- Spreads the push of a walking aid's strut over the front of the thigh. One shape for left and right.
- Datum: the tilt pin's middle; x along the pin, y up, z toward the thigh.
- Pin: 4 mm, 24 long, fixed in a metal knuckle that is 16 wide in x and 18 high. The plate turns on it by 15 degrees each way, and the knuckle's sloped flanks stop against a flat at z = 6.
- The strut, 21 high, is screwed to the knuckle's other face, at z = -5. It runs across in x past both ends of the knuckle, and doesn't turn with the plate.
- Behind it, a cloth cuff 88 high is sewn on. Its front is flat for 14 mm to each side, then rounds back with a radius of 50.
- Load: 37 N toward the thigh or away from it.
- Sweat, rain, and the flexing of a walking leg.
- 2,000 a year.

A tough, slightly flexible shell suits a moving thigh, so the plate is moulded in PA6, 2 mm thick. That is too hard and thick to be sewn through reliably, so the cuff's stitches pass through a row of 56 holes of 1.5 mm all round, 5 mm apart and 5 mm in from the edge as seen along z. They are moulded through along z, the way the mould opens. The plate starts at z = 6, where the knuckle's flanks meet it, and follows the cuff's curve with an outer radius of 52.

It is 104 mm across and 68 high, so 37 N spreads to 37 / (104 x 68), about 5 kPa. The height stays within the cloth's 88 mm, so a soft edge meets the leg above and below. The upper and lower edges draw in toward the sides, with rounded corners.

Two lugs, 3.6 mm thick, straddle the knuckle with 0.2 mm of play a side. They widen at the root, where they join the plate. Their pin holes are drilled to 4.15 mm after moulding. That gives a free fit in line through both lugs and saves a side core in the mould.

CAD program (CadQuery, mm):

```python
"""Thigh plate."""

import math
import cadquery as cq

KNUCKLE_LONG = 16
PLATE_OFF, PLATE_T, PLATE_HALF, PLATE_HIGH, EAR_T, EAR_R, EAR_HOLE = 6, 2, 52, 68, 3.6, 4.5, 4.15
CUFF_PATH = [14, (50, 90), 3.5, (35, 90), 58, (35, 32)]
STITCH_D, STITCH_PITCH, STITCH_IN = 1.5, 5, 5  # holes for the cuff's seam; how far they lie in from the edge


def tan(angle):
    return math.tan(math.radians(angle))


def outline(points, inset=0.0):
    """A closed wire through (x, y, radius), counter-clockwise and convex, drawn in by inset."""
    corners = []
    for a, b, c in zip([points[-1], *points], points, [*points[1:], points[0]]):
        before, after = (cq.Vector(p[1] - q[1], q[0] - p[0], 0).normalized() for p, q in ((a, b), (b, c)))
        p = cq.Vector(b[0], b[1], 0) + (before + after) * (inset / (1 + before.dot(after)))
        corners.append((p, b[2] - inset))
    ends, edges = [], []
    for (a, _), (b, radius), (c, _) in zip([corners[-1], *corners], corners, [*corners[1:], corners[0]]):
        come, go = (b - a).normalized(), (c - b).normalized()
        back = radius * math.tan(come.getAngle(go) / 2)
        ends.append((b - come * back, b + go * back, come))
    for (start, end, way), (following, _, _) in zip(ends, [*ends[1:], ends[0]]):
        edges.append(cq.Edge.makeTangentArc(start, way, end))
        edges.append(cq.Edge.makeLine(end, following))
    return cq.Wire.assembleEdges(edges)


def mirrored(half):
    """An outline that is symmetric about the Y axis, from its right half, bottom to top."""
    return [*half, *((-p[0], *p[1:]) for p in reversed(half))]


PLATE_EDGE = mirrored([(26, -PLATE_HIGH / 2, 50), (PLATE_HALF, 6 - PLATE_HIGH / 2, 10), (PLATE_HALF, PLATE_HIGH / 2 - 6, 10), (26, PLATE_HIGH / 2, 50)])


def thigh_room(inset):
    """The cuff's front, seen from above, grown by the plate's thickness less an inset."""
    radius = CUFF_PATH[1][0] + PLATE_T
    return (
        cq.Workplane("XZ", origin=(0, 0, PLATE_OFF + radius))
        .slot2D(2 * (CUFF_PATH[0] + radius - inset), 2 * (radius - inset))
        .extrude(60, both=True)
    )


def thigh_plate_blank():
    """It spreads the strut's push over the front of the thigh"""
    edge = cq.Workplane("XY").add(outline(PLATE_EDGE)).toPending().extrude(50)
    plate = thigh_room(0).cut(thigh_room(PLATE_T)).intersect(edge)

    # the ears' side view, in (Z, Y)
    ear = (
        cq.Sketch()
        .polygon([
            (-EAR_R, -EAR_R + 1),
            (PLATE_OFF + 0.5, -EAR_R - 3),
            (PLATE_OFF + 0.5, EAR_R + 3),
            (-EAR_R, EAR_R - 1),
            (-EAR_R, -EAR_R + 1),
        ])
        .vertices("<X")
        .fillet(EAR_R - 0.5)
    )
    along_x = cq.Plane(origin=(20, 0, 0), xDir=(0, 0, 1), normal=(-1, 0, 0))
    low, high = -6, PLATE_OFF + 1
    low_half, high_half = (EAR_T / 2 + (z - PLATE_OFF) * tan(0.6) for z in (low, high))
    for side in (1, -1):
        middle = side * (KNUCKLE_LONG / 2 + 0.2 + EAR_T / 2)
        wedge = (
            cq.Workplane("XZ")
            .polyline([
                (middle - low_half, low),
                (middle + low_half, low),
                (middle + high_half, high),
                (middle - high_half, high),
            ])
            .close()
            .extrude(15, both=True)
        )
        plate = plate.union(cq.Workplane(along_x).placeSketch(ear).extrude(40).intersect(wedge))
    return plate


plate = thigh_plate_blank().cut(cq.Workplane("YZ").circle(EAR_HOLE / 2).extrude(20, both=True))

seam = outline(PLATE_EDGE, STITCH_IN)
count = round(seam.Length() / STITCH_PITCH)
stitches = (  # the cuff is sewn on through these
    cq.Workplane("XY")
    .pushPoints([seam.positionAt(k / count).toTuple() for k in range(count)])
    .circle(STITCH_D / 2)
    .extrude(30, both=True)
)

result = plate.cut(stitches)
```
